- Guides paint and air hoses round a bend in a hollow robot wrist, off the gear teeth beside them, and keeps the gears' grease away from the hoses.
- Datum: the point where the two joint axes cross, 60° apart in direction.
- At each end a steel sleeve is bonded on, 20 to 27 mm from that point along its axis. It is 54 mm outside and 52.2 mm inside; a bush and a lip seal turn round it.
- The gear teeth begin 30 mm from each axis, about 20 mm back from the crossing.
- Hoses: a bundle 40 mm across, which twists and rubs.
- Grease outside, possible solvent inside, 0 to 40 °C.
- 600 a year.

With both ends fixed 20 mm from the crossing, the smoothest path is a single arc that touches both axes. For 60° its radius is 20 ÷ tan 30° = 34.6 mm.

The wall is 2 mm: 54 mm outside, flush with the sleeves, and 50 mm inside. That leaves 3 mm to the teeth and 10 mm of slack for the hose bundle. At each end a spigot of 52 mm diameter, 7 mm long, enters its sleeve with a 0.1 mm gap for glue. The bore runs through without a step that could catch a hose.

The straight spigots would trap a curved mould core, so an injection tool would need a folding one. At 600 a year I print it in PA12 powder instead and tumble it smooth for the hoses. Printing holds 52 mm only to about ±0.3 mm, and a spigot of 52.3 mm would not enter its 52.2 mm sleeve, so a tight one is sanded down to 52 mm before it is glued. PA12 stands up to grease and rubbing.

The liner needs no key: its ends lie on different axes, so it cannot turn.

The model, in CadQuery:

```python
"""Hose liner. A bend that keeps the hoses off the bevel teeth, and the grease out of the bore. Its two ends keep it from turning."""

import math
import cadquery as cq

WRIST_ANGLE = 60
WRIST_BORE = 50
LINER = 54
LINER_SPIGOT = 52
LINER_BEND = -20
LINER_END = -27

bend_radius = -LINER_BEND / math.tan(math.radians(WRIST_ANGLE / 2))
wrist = math.radians(WRIST_ANGLE)

result = (
    cq.Workplane("XY", origin=(0, 0, LINER_BEND))
    .circle(LINER / 2)
    .circle(WRIST_BORE / 2)
    .revolve(WRIST_ANGLE, (bend_radius, 0), (bend_radius, 1))
)

for outward in ((0, 0, -1), (math.sin(wrist), 0, math.cos(wrist))):
    spigot = (
        cq.Workplane(cq.Plane(origin=(0, 0, 0), xDir=(0, 1, 0), normal=outward))
        .workplane(offset=-LINER_BEND)
        .circle(LINER_SPIGOT / 2)
        .circle(WRIST_BORE / 2)
        .extrude(LINER_BEND - LINER_END)
    )
    result = result.union(spigot)
```
